- Closes the back end of a small table's frame and keeps the rear legs square when the table is dragged.
- Datum: midway between the rear legs, at the middle of their mortises.
- The legs are mahogany, varnished, 324 mm apart. Mortises: 74 x 10 mm, round-ended, 29 mm deep, with their middle 12 mm inside the legs' rear faces.
- The tabletop's underside is 62 mm above the datum. The side aprons' lower edges are 62 mm below it.
- A ledger 16 mm thick is fixed inside, against the tabletop, and holds one of the top's screws. Its own two screws arrive at x = ±30, 54 mm above the datum, and enter 15 mm.
- Seen from behind in a furnished room; dry winters, damp summers.
- One per table, 120 a year.

This end shows, so the apron is mahogany to match the legs, stained and varnished with the glue faces masked. At 124 mm high it lines up with the side aprons' lower edges and meets the tabletop.

A thickness of 20 mm puts its face 2 mm behind the legs' faces. A small step like that hides slight differences between the pieces, where a flush joint would show them. It also leaves 5 mm shoulders on each side of the tenon.

The tenons are 28 mm long with rounded edges, so they fill the routed mortises, less 0.1 mm all round for glue. At 74 mm they give a tall joint against racking. One router program cuts both ends.

Two 2.8 mm pilots for the ledger, drilled in a jig, go 15 mm deep and stop 5 mm short of the show face.

The model, in CadQuery:

```python
"""Rear apron."""

import cadquery as cq

LEG = 54
LEG_X = 189
UPPER_T, OPENING, LOWER_T = 16, 86, 22
APRON_H = UPPER_T + OPENING + LOWER_T
END_SPAN = 2 * LEG_X - LEG
APRON_T = 20
MORTISE_W = 10
TENON_L = 28
GLUE = 0.1
APRON_TENON = 74
LEDGER_SCREWS = (-30, 30)
PILOT_D = 2.8
PILOT_DEEP = 15


def tenons(span, height):
    """Upright tenons for both ends of a rail that lies along x."""
    return (
        cq.Workplane("YZ")
        .slot2D(height - 2 * GLUE, MORTISE_W - 2 * GLUE, angle=90)
        .extrude(span / 2 + TENON_L, both=True)
    )


KICKER_Z = (APRON_H - UPPER_T) / 2
REAR_APRON_PILOTS = [(x, KICKER_Z) for x in LEDGER_SCREWS]

apron = (
    cq.Workplane("XY")
    .box(END_SPAN, APRON_T, APRON_H)
    .union(tenons(END_SPAN, APRON_TENON))
    .faces("<Y")
    .workplane(origin=(0, 0, 0))
    .pushPoints(REAR_APRON_PILOTS)
    .hole(PILOT_D, PILOT_DEEP)
)

result = apron
```
